A 1.6 kg servo drives a robot's wrist by toothed belt, and this part holds it and lets the belt be tensioned. Take the motor's middle position as origin, with x toward the wrist. Four seats in one plane have M5 threads at x = ±13, y = ±39. The motor hangs below that plane: 60 mm square, pilot 50 mm across and 3 high, four holes for M4 on a 70 mm circle in an 8 mm flange. It must move 1.5 mm each way along x. The pocket's rear end is a half circle of 49.5 mm radius about x = −2.5, and a pulley flange turns 18 mm above the seats. Belt pull peaks near 240 N. We need 300 a year.

A flat plate across the four seats carries the motor on its underside. Laser-cut 4.8 mm steel is stiff enough for the belt's pull and thick enough to tap for M4. It also takes the whole 3 mm pilot, which centres the motor in a 50 mm bore. Bore and threads are cut in one holding after the laser, and the plate is zinc-plated. Some 8 µm of zinc a side narrows the bore by 0.016 mm, so it is cut that much wider and is H7 once plated. The pilot enters from below, so the bore has its 0.5 mm lead-in on the underside; on top, it would leave the pilot a sharp edge to start in. The plate's outline and holes are the same either way up, so the fitter looks for this edge and lays it to the motor.

Each M5 screw passes a slot 5.5 mm wide with 3 mm between its end centres, along x. That gives the 1.5 mm each way. To tension the belt, the fitter loosens four screws and slides the motor back.

The plate is 62 by 90 mm. Its corners are cut off at a slant, because square ones at the rear would strike the pocket's round end. An M4 × 12 screw through the 8 mm motor flange ends inside the plate.

The model, in build123d:

```python
"""Motor plate."""

import math
from collections import namedtuple
from functools import cache
from build123d import *

LEAD_IN = 0.5
PITCH = {3: 0.5, 4: 0.7, 5: 0.8, 6: 1, 8: 1.25, 10: 1.5, 12: 1.75}
TAP_DRILL = {3: 2.5, 4: 3.3, 5: 4.2, 6: 5, 8: 6.8, 10: 8.5, 12: 10.2}
CLEAR = {3: 3.4, 4: 4.5, 5: 5.5, 6: 6.6, 8: 9, 10: 11, 12: 13.5}
CLINCH = {3: (4.2, 6.3, 1.5), 4: (5.4, 7.9, 2), 5: (6.4, 8.7, 2)}  # self-clinching nuts: hole, body, height
PLATE = 4.76
Frame = namedtuple("Frame", "square corner flange body waist pilot pilot_high circle bolt collar shoulder shaft tip key key_long key_at end brake cap cap_d")
SMALL = Frame(60, 8, 8, 60, 61, 50, 3, 70, 4, 17, 4, 14, 30, 5, 18, 18, 5, 23, 16, 48)
PLATE_SLOTS = (26, 78)
TENSION = 3


def polar(radius, angle):
    return radius * math.cos(math.radians(angle)), radius * math.sin(math.radians(angle))


def spread(face, radius, angles):
    return [face * Pos(*polar(radius, angle)) for angle in angles]


def circle(face, radius, count, start=0):
    return spread(face, radius, [start + 360 * k / count for k in range(count)])


def motor_bolts(face, frame):
    return circle(face, frame.circle / 2, 4, 45)


Cut = namedtuple("Cut", "kind d depth places rough above", defaults=(0, 0))


def bored(d, depth, places, rough):
    """A seat of H7 with a lead-in, from a hole of diameter rough."""
    return Cut("bored", d, depth, places, rough)


def tapped_through(size, thick, places):
    return Cut("tapped", size, thick + 2 * PITCH[size], places, thick)


def pilot_hole(cut):
    """Diameter and depth of the drilling under a thread or a reamed hole."""
    return (TAP_DRILL[cut.d], cut.depth + 2 * PITCH[cut.d]) if cut.kind == "tapped" else (cut.d - (0.2 if cut.d < 13 else 0.5), cut.depth + 1.5)


def cutter(cut):
    """The room that one hole of a cut takes."""
    r, top = (CLINCH[cut.d][0] if cut.kind == "clinched" else cut.d) / 2, cut.above or 0.5
    if cut.kind in ("tapped", "reamed"):
        d, deep = pilot_hole(cut)
        side = [(r, top), (r, -cut.depth), (d / 2, -cut.depth), (d / 2, -deep), (0, -deep - 0.3 * d)]
    elif cut.kind == "drilled":
        side = [(r, top), (r, -cut.depth), (0, -cut.depth - 0.3 * cut.d)]
    elif cut.kind == "bored":
        side = [(r + LEAD_IN, 0), (r, -LEAD_IN), (r, -cut.depth), (0, -cut.depth)]
    else:
        side = [(r, top), (r, -cut.depth), (0, -cut.depth)]
    return round_body([(0, side[0][1]), *side])


def machine(cuts):
    """Takes the cuts out of the part being built: faces and seats one by one, then all holes."""
    holes = []
    for cut in cuts.values():
        tool = cutter(cut)
        tools = [tool.moved(place) for place in cut.places]
        if cut.kind in ("drilled", "tapped", "reamed"):
            holes += tools
        else:
            add(tools, mode=Mode.SUBTRACT)
    if holes:
        add(holes, mode=Mode.SUBTRACT)


def outline(points, at=Location()):
    """A sketch through the points; a third number rounds that corner."""
    with BuildSketch() as sketch:
        Polygon(*[p[:2] for p in points], align=None)
        for p in points:
            if len(p) > 2:
                fillet(sketch.vertices().sort_by_distance((p[0], p[1], 0))[0], p[2])
    return sketch.sketch.moved(at)


def half_section(points):
    return outline(points, Location(Plane.XZ))


def round_body(points, at=Location()):
    with BuildPart() as part:
        revolve(half_section(points), Axis.Z)
    return part.part.moved(at)


def mirrored(points):
    """The points mirrored about the x axis."""
    return [(p[0], -p[1], *p[2:]) for p in points]


# the pilot is bored from the underside, where the motor enters
MOTOR_PLATE_CUTS = {"pilot": bored(SMALL.pilot, PLATE + 1, [Rot(180, 0, 0)], SMALL.pilot - 1), "motor bolts": tapped_through(4, PLATE, motor_bolts(Pos(0, 0, PLATE), SMALL))}


@cache
def motor_plate_outline():
    side = [(-31, 31, 3), (-20, 45, 3), (22, 45, 3), (31, 31, 3)]
    with BuildSketch() as sketch:
        add(outline(mirrored(side) + side[::-1]))
        Circle(SMALL.pilot / 2 - 0.5, mode=Mode.SUBTRACT)
        with GridLocations(*PLATE_SLOTS, 2, 2):
            SlotCenterToCenter(TENSION, CLEAR[5], mode=Mode.SUBTRACT)
    return sketch.sketch


@cache
def make_motor_plate():
    with BuildPart() as part:
        extrude(motor_plate_outline(), PLATE)
        machine(MOTOR_PLATE_CUTS)
    return part.part


result = make_motor_plate()
```
